- Carries one of the two power springs that throw a hand-worked 125 A switch past dead centre. Two per switch, 40,000 a year.
- Distances run from the crank pin's axis. The part swings on the pin's 6 mm collar, in a 2 mm gap between crank plates that reach 5.5 mm from the axis. The crank's 7 mm arbor is 10 mm away.
- A fixed 4 mm anchor pin, parallel to the crank pin, is 42.3 mm away in Off, 35.5 at dead centre and 39.4 in On. The case wall is 11.8 mm beyond it.
- Spring: 2.5 mm wire, 13.5 outside, 32.2 free, 46 N/mm. It must be 30.2 mm long in Off and 23.4 at dead centre (405 N). It pushes a loose washer, 8.4 bore and 1.6 thick, against the anchor pin.
- The part must stop the crank in Off, and keep the spring squeezed before assembly.
- Greased; 8,000 operations.

The guide has to swing with the crank, slide past the anchor pin and hold the spring captive. A flat profile does all three, so I blank it from 1.5 mm C45 and harden it to 45 HRC. That thickness runs free in the 2 mm gap.

- **Eye:** a 6.2 mm hole in a 10.4 mm round, which clears the arbor by 10 − 5.2 − 3.5 = 1.3 mm. The collar's bearing pressure is 405 / (6 × 1.5) = 45 MPa.
- **Spring seat:** shoulders 12 mm wide, at 42.3 − 2 − 1.6 − 30.2 = 8.5 mm from the pin. That keeps the spring 3 mm off the crank plates.
- **Stem:** 8 mm wide, 8.14 across its corners, so spring and washer slide on over the rounded end.
- **Slot:** 4.2 mm wide and closed. In Off its end lies 0.2 mm beyond the anchor pin and stops the crank there. Out of the case it keeps the spring squeezed by 1.8 mm.

The stopping blow is to be tested over the full life.

CAD program (build123d, mm):

```python
"""Spring guide."""

from math import cos, hypot, radians, sin
from build123d import *

PLAY = 0.2
DEAD_CENTRE = 65
CRANK_R = 10
CRANK_COLLAR = 6
CRANK_OFF = 90 + DEAD_CENTRE
ANCHOR = 45.5
ANCHOR_D = 4
GUIDE, GUIDE_EYE, GUIDE_STEM, GUIDE_COLLAR, GUIDE_SEAT = 1.5, 10.4, 8, 12, 8.5
PIN_X, PIN_Y = CRANK_R * cos(radians(CRANK_OFF)), CRANK_R * sin(radians(CRANK_OFF))
REACH = hypot(PIN_X, ANCHOR - PIN_Y)


def about_x(points):
    return [*points, *[(x, -y) for x, y in reversed(points)]]


def disc(diameter, *centres):
    with BuildSketch() as sketch:
        with Locations(*centres or [(0, 0)]):
            Circle(diameter / 2)
    return sketch.sketch


eye, collar, stem, end = GUIDE_EYE / 2, GUIDE_COLLAR / 2, GUIDE_STEM / 2, REACH + 0.5
with BuildPart() as guide:
    with BuildSketch():
        Polygon(*about_x([(0, -eye), (GUIDE_SEAT - 1.8, -eye), (GUIDE_SEAT - 1, -collar), (GUIDE_SEAT, -collar), (GUIDE_SEAT, -stem),
                          (end, -stem)]), align=None)
        add([disc(GUIDE_EYE), disc(GUIDE_STEM, (end, 0))])
        SlotCenterPoint(((REACH + ANCHOR - CRANK_R) / 2, 0), (REACH + 0.1, 0), ANCHOR_D + PLAY, mode=Mode.SUBTRACT)
    extrude(amount=GUIDE / 2, both=True)
    Hole((CRANK_COLLAR + PLAY) / 2)

result = guide.part
```
